The idler of a pallet chain needs a carrier that can be shifted along a vertical steel wall to tension the chain: 10 mm back to close the chain, 60 mm forward for wear. 100 are needed a year. Take the idler's axis in its first position as datum. Its hub sits 15 mm from the wall, on an M12 bolt, and the chain's middle plane is 25 mm from the wall. Round the idler the chain's inner edge has a radius of 41 mm, and both runs go back level from there. The wall has M10 threads 81 and 126 mm behind the datum, at axis height. An M10 jack screw pushes from behind, 9 mm from the wall, out of a lug whose face is 221 mm behind the datum. Each run can pull 5 kN.

The carrier has to fit between the chain's two runs and fill the 15 mm between wall and hub. That makes it a 50 x 15 mm S235 flat bar, sawn to 230 mm, drilled and slotted. Its front end is 25 mm ahead of the axis, so its corners lie 35 mm from the axis, inside the chain's 41 mm.

One slot, 126 x 11 mm, takes both M10 bolts. It lets the bar move a little over 10 mm back and 60 mm forward. The rear end stands 205 mm behind the axis, 16 mm from the jack's lug, which leaves room to close the chain.

Two runs at 5 kN pull with 10 kN, 17.5 mm from the bar's middle: 175 N m. At the M12 hole, 38 x 15 mm of steel remains. Bending gives 123 MPa and compression 18 MPa, about 140 MPa in all, which S235 bears. The jack takes the pull, so the bolts need not hold it by friction.

The model, in FreeCAD:

```python
"""Idler slide, drawn lying flat. The origin is on the idler's axis, in the face that lies on the wall; x points forward, z away from the wall."""

import FreeCAD as App
import Part
from FreeCAD import Vector

Z = Vector(0, 0, 1)
CLEAR = {4: 4.5, 5: 5.5, 6: 6.6, 8: 9, 10: 11, 12: 13.5}
IDLER_SLIDE = ((-205, 25), 50, 15)
IDLER_SLOT = (-128, 126)


def slot(x, length, width, depth):
    r = width / 2
    a = x - length / 2 + r
    b = x + length / 2 - r
    outline = [
        Part.LineSegment(Vector(a, -r, 0), Vector(b, -r, 0)),
        Part.Arc(Vector(b, -r, 0), Vector(b + r, 0, 0), Vector(b, r, 0)),
        Part.LineSegment(Vector(b, r, 0), Vector(a, r, 0)),
        Part.Arc(Vector(a, r, 0), Vector(a - r, 0, 0), Vector(a, -r, 0)),
    ]
    wire = Part.Wire([c.toShape() for c in outline])
    return Part.Face(wire).extrude(Z * depth)


# Carries the idler along the wall: 10 back to close the chain, 60 forward to take up wear, more than six links' worth
ends, w, t = IDLER_SLIDE
part = Part.makeBox(ends[1] - ends[0], w, t, Vector(ends[0], -w / 2, 0))
part = part.cut(slot(IDLER_SLOT[0], IDLER_SLOT[1], CLEAR[10], t))
part = part.cut(Part.makeCylinder(12 / 2, t))

result = part
Part.show(result)
```
